Carry a recording camera above the deck of a racing quadcopter. Datum: the deck's top face at the rotor centre; x forward, z up.

The camera body is 55.5 long, 34.5 wide and 17.5 high, weighs 40 g and looks 26° upwards. The rear edge of its underside is at x 25, z 17.8. It sits on a 1 mm rubber pad, and a 20 mm strap goes round camera and support.

The deck is HDPE, 5 mm thick here. It offers M2 threads at x 3.7, y 0 and ±14.8, and a hole at (29, 0) for an M3 screw from below that reaches 6.2 mm above the deck. The battery's main leads hang behind x −2; keep clear of them.

People lift the craft by the camera: 50 N up, down, forwards or sideways, at x 50, z 29. Keep it light. We need 400 a year.

The upward pull draws hardest along the screws. About the rear edge of the 6 mm bosses under the foot it gives 50 × 49.7 N mm, which the M3 point, 28.3 mm away, holds with 88 N. So a 6 mm wide keel runs from the middle M2 screw to a 10 mm toe boss, with a hole 7.5 mm deep for an M3 insert.

From the foot, 9 mm long and 36 mm wide, a 5 mm ramp rises forward at 14°. A full-width support and a front post carry the 3 mm tray at 26°. A wall about 4 mm behind the camera catches it if the strap slips.

Foot, ramp, wall and tray are cored out from below on both sides of a middle rib, to save mass. Those hollows lie at three angles, which a mould would need slides for. Sintered PA12 makes them in one piece, without tooling, and is tough enough to be grabbed.

The part in FreeCAD (millimetres):

```python
"""Cradle. A foot on the deck, a ramp that springs forward from it, and the recorder's tray on two supports, sintered as one.

Heights count from 23 below the deck's top face, which is at DECK_Z; x and y are the brief's."""

import math

import FreeCAD as App
import Part
from FreeCAD import Vector

SHEET = 10
GAP = 3
COVER_Z = SHEET + GAP
DECK_Z = COVER_Z + SHEET
M2_CLEAR = 2.4
M3_INSERT = 4
PAD_T = 1
FOOT_X, FOOT_L, CRADLE_W, FOOT_Z, FOOT_TOP = 3.7, 9, 36, 26, 40
CRADLE_SCREWS = [(FOOT_X, y) for y in (-14.8, 0, 14.8)]
KEEL_W = 6  # the cradle stands on a boss round each screw, and on a keel from the middle one to the toe
TOE_AT, TOE_D, TOE_HOLE = (29, 0), 10, 7.5  # a fourth screw, from below, takes the recorder's leverage
RAMP = App.Placement(Vector(9, 0, FOOT_Z), App.Rotation(Vector(0, 1, 0), -14))
RAMP_L, RAMP_T, RAMP_TAPER, POST_W, POST_L = 68.5, 5, 51, 12, 10
RAMP_HOLE, RAMP_HOLE_D = (46.5, 10.2), 10
SUPPORT_X, SUPPORT_L = 26, 9
BACK_STOP, BACK_STOP_T, BACK_STOP_H = 10, 7, 21
TRAY = App.Placement(Vector(25, 0, 40.8), App.Rotation(Vector(0, 1, 0), -26))  # the recorder's underside
TRAY_L, TRAY_T, TRAY_NOSE_R = 53, 3, 16
FOOT_CORE = (FOOT_X, 7.4, 5, 8, 12)
RAMP_CORES = [(3.5, 9.5, 5, 13, 3), (BACK_STOP, 9.5, 4, 13, 18), (18, 11, 7.5, 10, 3), (SUPPORT_X, 10.5, 5, 10, 8.5), (35, 9.5, 9, 13, 3),
              (RAMP_L - POST_L / 2, 0, 6, 8, 16)]
TRAY_CORE = (27, 8.5, 24, 13, 1.4)
RECORDER_W = 34.5


def offset(placement, x=0, y=0, z=0):
    return placement * App.Placement(Vector(x, y, z), App.Rotation())


def place(shape, placement):
    return shape.transformed(placement.toMatrix())


def outline(corners):
    """A face from corners (x, y, radius)."""
    bends = []
    for i, (x, y, radius) in enumerate(corners):
        corner = Vector(x, y, 0)
        if not radius:
            bends.append([corner])
            continue
        before = (Vector(*corners[i - 1][:2]) - corner).normalize()
        after = (Vector(*corners[(i + 1) % len(corners)][:2]) - corner).normalize()
        angle = before.getAngle(after) / 2
        reach = radius / math.tan(angle)
        middle = (before + after).normalize() * (radius / math.sin(angle) - radius)
        bends.append([corner + before * reach, corner + middle, corner + after * reach])
    edges = []
    for bend, following in zip(bends, bends[1:] + bends[:1]):
        if len(bend) == 3:
            edges.append(Part.Arc(*bend).toShape())
        edges.append(Part.LineSegment(bend[-1], following[0]).toShape())
    return Part.Face(Part.Wire(edges))


def left(corners):
    return [(x, -y, r) for x, y, r in reversed(corners)]


def symmetric(corners):
    return outline(corners + left(corners))


def rounded_block(length, width, height, radius):
    profile = symmetric([(-length / 2, -width / 2, radius), (length / 2, -width / 2, radius)])
    return profile.extrude(Vector(0, 0, height))


def slot(start, end, width):
    a, b = Vector(*start), Vector(*end)
    along = (b - a).normalize() * (width / 2)
    side = Vector(-along.y, along.x, 0)
    return Part.Face(Part.Wire([
        Part.LineSegment(a - side, b - side).toShape(),
        Part.Arc(b - side, b + along, b + side).toShape(),
        Part.LineSegment(b + side, a + side).toShape(),
        Part.Arc(a + side, a - along, a - side).toShape(),
    ]))


def cores_in(plane, x, y, length, width, height):
    """A pair of pockets that rise from a plane; one, if they meet in the middle."""
    return [place(rounded_block(length, width, height, 1.5), offset(plane, x, side)) for side in sorted({-y, y})]


def below(shape, plane):
    """The part of a shape under a plane."""
    return shape.cut(place(Part.makeBox(200, 200, 100, Vector(-100, -100, 0)), plane))


half = CRADLE_W / 2
tray_bottom = offset(TRAY, z=-PAD_T - TRAY_T)

post = place(rounded_block(POST_L, POST_W, 25, 1), offset(RAMP, RAMP_L - POST_L / 2))
support = place(Part.makeBox(SUPPORT_L, CRADLE_W, 12, Vector(SUPPORT_X - SUPPORT_L / 2, -half, RAMP_T / 2)), RAMP)
supports = [below(post, tray_bottom), below(support, tray_bottom)]

keel_h = FOOT_TOP - DECK_Z
keel = place(slot(CRADLE_SCREWS[1], TOE_AT, KEEL_W).extrude(Vector(0, 0, keel_h)), offset(App.Placement(), z=DECK_Z))
bosses = [Part.makeCylinder(KEEL_W / 2, keel_h, Vector(x, y, DECK_Z)) for x, y in CRADLE_SCREWS[::2]]
bosses.append(Part.makeCylinder(TOE_D / 2, keel_h, Vector(*TOE_AT, DECK_Z)))
keel = below(keel.multiFuse(bosses).removeSplitter(), offset(RAMP, z=RAMP_T - 1))

foot = symmetric([(FOOT_X - FOOT_L / 2, -half, 2), (FOOT_X + FOOT_L / 2, -half, 0)])
foot = place(foot.extrude(Vector(0, 0, FOOT_TOP - FOOT_Z)), offset(App.Placement(), z=FOOT_Z))
foot = foot.makeChamfer(0.4, [e for e in foot.Edges if e.CenterOfMass.z > FOOT_TOP - 0.01])

ramp = symmetric([(0, -half, 0), (RAMP_TAPER, -half, 18), (RAMP_L, -POST_W / 2, 1)]).extrude(Vector(0, 0, RAMP_T))
ramp = ramp.cut([Part.makeCylinder(RAMP_HOLE_D / 2, RAMP_T, Vector(RAMP_HOLE[0], s * RAMP_HOLE[1], 0)) for s in (-1, 1)])
ramp = place(ramp, RAMP)
joint = Part.makeBox(1.6, CRADLE_W, RAMP_T - 0.4, Vector(FOOT_X + FOOT_L / 2 - 0.8, -half, FOOT_Z))

back, front = BACK_STOP - BACK_STOP_T / 2, BACK_STOP + BACK_STOP_T / 2
stop = outline([(back - 2, 1, 0), (front + 3, 1, 0), (front + 3, RAMP_T, 0), (front, RAMP_T, 2.5), (front, BACK_STOP_H, 2),
                (back, BACK_STOP_H, 3.5), (back, RAMP_T, 1.5), (back - 2, RAMP_T, 0)])
upright = RAMP * App.Placement(Vector(0, 0, 0), App.Rotation(Vector(1, 0, 0), 90))
stop = place(stop.extrude(Vector(0, 0, CRADLE_W)), offset(upright, z=-half))

tray = symmetric([(0, -RECORDER_W / 2, 2), (TRAY_L, -RECORDER_W / 2, TRAY_NOSE_R)])
tray = place(tray.extrude(Vector(0, 0, TRAY_T)), tray_bottom)

cradle = foot.multiFuse([joint, ramp, stop] + supports + [tray]).removeSplitter()

cores = cores_in(offset(App.Placement(), z=FOOT_Z), *FOOT_CORE)
for sizes in RAMP_CORES:
    cores += cores_in(RAMP, *sizes)
cores += cores_in(tray_bottom, *TRAY_CORE)
cradle = cradle.cut(cores)
cradle = cradle.fuse(keel).removeSplitter()

holes = [Part.makeCylinder(M2_CLEAR / 2, keel_h + 2, Vector(x, y, DECK_Z - 1)) for x, y in CRADLE_SCREWS]
holes.append(Part.makeCylinder(M3_INSERT / 2, TOE_HOLE, Vector(*TOE_AT, DECK_Z)))

result = cradle.cut(holes).removeSplitter()
Part.show(result)
```
